Apples of up to 0.35 kg fall as much as 140 mm from a chute onto a steel plate at the inlet of a bin filler, and then roll on down it. This piece has to keep them from bruising. The plate is 105 mm long in the direction of roll and 210 mm wide between two upright sides, and it slopes by 20 degrees. The fruit arrives every second or two, wet or dusty, throughout the harvest. One is needed in each machine, so five a year plus spares.

The apple brings 0.35 x 9.81 x 0.14 = 0.48 J. Foam that gives way by 15 mm stops it with 32 N on average, so I want clearly more than 15 mm of it: the cushion is 25 mm thick. Bare steel or thin rubber would stop the fruit within a few millimetres, with several times that force.

It is a plain block, 105 x 204 x 25 mm, sawn to length from a strip and glued flat on the plate. It covers the plate's whole length, so no steel edge is left where fruit lands. The width leaves 3 mm on each side, and the block drops in between the sides without being squeezed up into a ridge. A worn cushion is peeled off and replaced.

CAD program (build123d, mm):

```python
"""Inlet cushion."""

import functools
import math
from build123d import *

HERE = Location()


def both(size):
    return (-size, size)


def sin(degrees):
    return math.sin(math.radians(degrees))


def cos(degrees):
    return math.cos(math.radians(degrees))


CONVEYOR_W = 210
SOFT_FOAM_T = 25
BED_FOAM = (CONVEYOR_W - 6, SOFT_FOAM_T, 0)  # width and thickness of the strip that the cushion is sawn from
INLET_L = 105


def piece(name):
    """Builds a piece once and gives it its name."""
    def wrap(make):
        @functools.cache
        @functools.wraps(make)
        def named():
            part = make()
            part.label = name
            return part
        return named
    return wrap


def outline(*corners):
    """A sketch through corners (x, y), or (x, y, radius) where the corner is rounded."""
    points, ends = [Vector(*c[:2]) for c in corners], []
    for k, c in enumerate(corners):
        p, back, ahead = points[k], (points[k - 1] - points[k]).normalized(), (points[(k + 1) % len(points)] - points[k]).normalized()
        half, r = back.get_angle(ahead) / 2, c[2] if len(c) > 2 else 0
        leg = r * cos(half) / sin(half)
        ends.append((p + back * leg, p + (back + ahead).normalized() * (r / sin(half) - r) if r else None, p + ahead * leg))
    edges = []
    for (a, middle, b), following in zip(ends, ends[1:] + ends[:1]):
        if middle is not None:
            edges.append(Edge.make_three_point_arc(a, middle, b))
        if (following[0] - b).length > 1e-6:
            edges.append(Edge.make_line(b, following[0]))
    face = Face(Wire(edges))
    return face if face.normal_at().Z > 0 else -face


def rectangle(x0, x1, y0, y1, r=0):
    return outline((x0, y0, r), (x1, y0, r), (x1, y1, r), (x0, y1, r))


def block(x0, x1, y0, y1, z0, z1, r=0, place=HERE, mode=Mode.ADD):
    """Feature: a block whose upright edges have radius r."""
    extrude(place * Pos(0, 0, z0) * rectangle(x0, x1, y0, y1, r), z1 - z0, mode=mode)


@piece("Inlet cushion")
def make_inlet_cushion():
    """Takes the fall from the chute: 140 when filling starts, and less as the filler rises."""
    with BuildPart() as part:
        block(0, INLET_L, *both(BED_FOAM[0] / 2), 0, SOFT_FOAM_T)
    return part.part


result = make_inlet_cushion()
```
